Carries a plastic omni wheel on a small gearmotor's shaft. All distances run outward along the axle from the gearbox's face.

- Shaft: 4 mm, ending at 12 mm, with a flat from 4 mm on that leaves 3.5 mm. A 6 mm retaining ring on it reaches 3.1 mm.
- Two M3 pan head screws hold the gearbox, 8.5 mm to either side of the axle. Their heads are 5.6 mm in diameter and reach 4.4 mm.
- Hub: from 19.75 to 33.25 mm. Its 10 mm bore has two flats 8 mm apart, and ribs that stand in to 9.7 and 7.7 mm and are meant to be crushed. The bore's mouth has a 0.4 mm chamfer.
- A washer lies on the hub's outer face. Its M4 screw reaches 8 mm in past that face, and its clamping force must not pass through the plastic.
- A wheel cover with a 13.3 mm bore surrounds the axle from 12 to 19.75 mm, and must slide off over this part.
- The wheel must come off the shaft with a hand tool, reached between 4 and 12 mm.
- Torque up to 0.35 N m; 88 N across the axle at 33 mm.
- Quantity: 3,000 a year.

The part is round apart from two flats, so it is turned from 6061-T6 bar; the flats are milled and the cross holes drilled and tapped.

The body is 12 mm in diameter and passes through the cover. It starts 4 mm from the gearbox, clear of the ring, and takes 8 mm of shaft in a reamed bore. The motor screws' heads reach 0.4 mm past that end, but they are domed: from 4 mm on they are less than 4.3 mm across and stay 6.3 mm from the axle, outside the body's 6 mm. The 0.6 mm chamfer on that end adds room. Two opposite M3 set screws, 3.5 mm from that end, hold the shaft, one of them on its flat. The 4 mm wall hides a 4 mm long screw on the flat. On the shaft's round side the screw's rim stands 0.2 mm out of the curved surface, and the cover still clears it by 0.5 mm.

The shank is 9.9 mm in diameter and 7.9 over the flats, so it is 0.2 mm tight across the hub's ribs and has no play. It is 13.7 ± 0.05 mm long. A shank of exactly the hub's thickness, 13.5 mm, is too short: a hub moulded 0.1 mm thicker meets the washer first and takes clamping force. The hub's designer is asked to hold that thickness to 13.5 ± 0.1 mm, so the shank stands out of the thickest hub by at least 0.05 mm. The washer then seats on metal, and the hub is only kept between washer and shoulder, with 0.35 mm to spare at most. The 0.4 mm fillet at the shoulder fits the chamfer in the hub. The M4 thread is 11 mm deep for the screw's 8.

The model, in CadQuery:

```python
"""Coupling. Bore 4 H7 for the 25GA D-shaft; the set screws lie on x, the flats face y. z runs outward from the motor end, which lies 4 mm from the gearbox's face."""

import math
import cadquery as cq

WHEEL_Y = 94.5  # chassis's centre to the wheel's middle plane
MOTOR_Y = 68  # chassis's centre to the gearbox's face
SHAFT_D = 4
SHAFT_L = 12
ROW = 6.75
COUPLING_D, COUPLING_Y, SET_SCREW_Z, EDGE = 12, 72, 3.5, 0.3
BODY_L = WHEEL_Y - ROW - COUPLING_Y
SHANK_D, SHANK_FLATS, SHOULDER_R = 9.9, 7.9, 0.4
SHANK_L = 2 * ROW + 0.2  # within 0.05; longer than the thickest hub, so that the washer always seats on its end
RELIEF = 0.6  # chamfer that clears the motor screws' heads
BORE_L, BORE_DRILL, BORE_DRILL_L = MOTOR_Y + SHAFT_L - COUPLING_Y, 3.8, 9.5  # the reamed bore ends with the shaft
TAP_D, TAP_L, TAP_DRILL, TAP_DRILL_L = 4, 11, 3.3, 14  # M4
SET_SCREW_D = 3
COUPLING_L = BODY_L + SHANK_L


def turned(*outline):
    """The solid of revolution about z of an outline of (r, z) points."""
    return cq.Workplane("XZ").polyline(outline).close().revolve(360, (0, 0), (0, 1))


def drill_point(d):
    return d / 2 / math.tan(math.radians(59))


body, shank, tap = COUPLING_D / 2, SHANK_D / 2, TAP_DRILL / 2
shoulder = cq.selectors.BoxSelector((-shank - 0.1, -shank - 0.1, BODY_L - 0.1), (shank + 0.1, shank + 0.1, BODY_L + 0.1), boundingbox=True)
flats = (
    cq.Workplane("XY", origin=(0, 0, BODY_L))
    .rarray(1, SHANK_FLATS + SHANK_D, 1, 2)
    .rect(SHANK_D, SHANK_D)
    .extrude(SHANK_L)
)
set_screws = (
    cq.Workplane("YZ", origin=(0, 0, SET_SCREW_Z))
    .circle(SET_SCREW_D / 2)
    .extrude((COUPLING_D + 1) / 2, both=True)
)

result = (
    turned((0, BORE_DRILL_L + drill_point(BORE_DRILL)), (BORE_DRILL / 2, BORE_DRILL_L), (BORE_DRILL / 2, BORE_L), (SHAFT_D / 2, BORE_L),
           (SHAFT_D / 2, EDGE), (SHAFT_D / 2 + EDGE, 0), (body - RELIEF, 0), (body, RELIEF), (body, BODY_L), (shank, BODY_L),
           (shank, COUPLING_L - 2 * EDGE), (shank - 2 * EDGE, COUPLING_L), (TAP_D / 2 + EDGE, COUPLING_L), (TAP_D / 2, COUPLING_L - EDGE),
           (TAP_D / 2, COUPLING_L - TAP_L), (tap, COUPLING_L - TAP_L), (tap, COUPLING_L - TAP_DRILL_L), (0, COUPLING_L - TAP_DRILL_L - drill_point(TAP_DRILL)))
    .edges(shoulder)
    .fillet(SHOULDER_R)
    .cut(flats)
    .cut(set_screws)
)
```
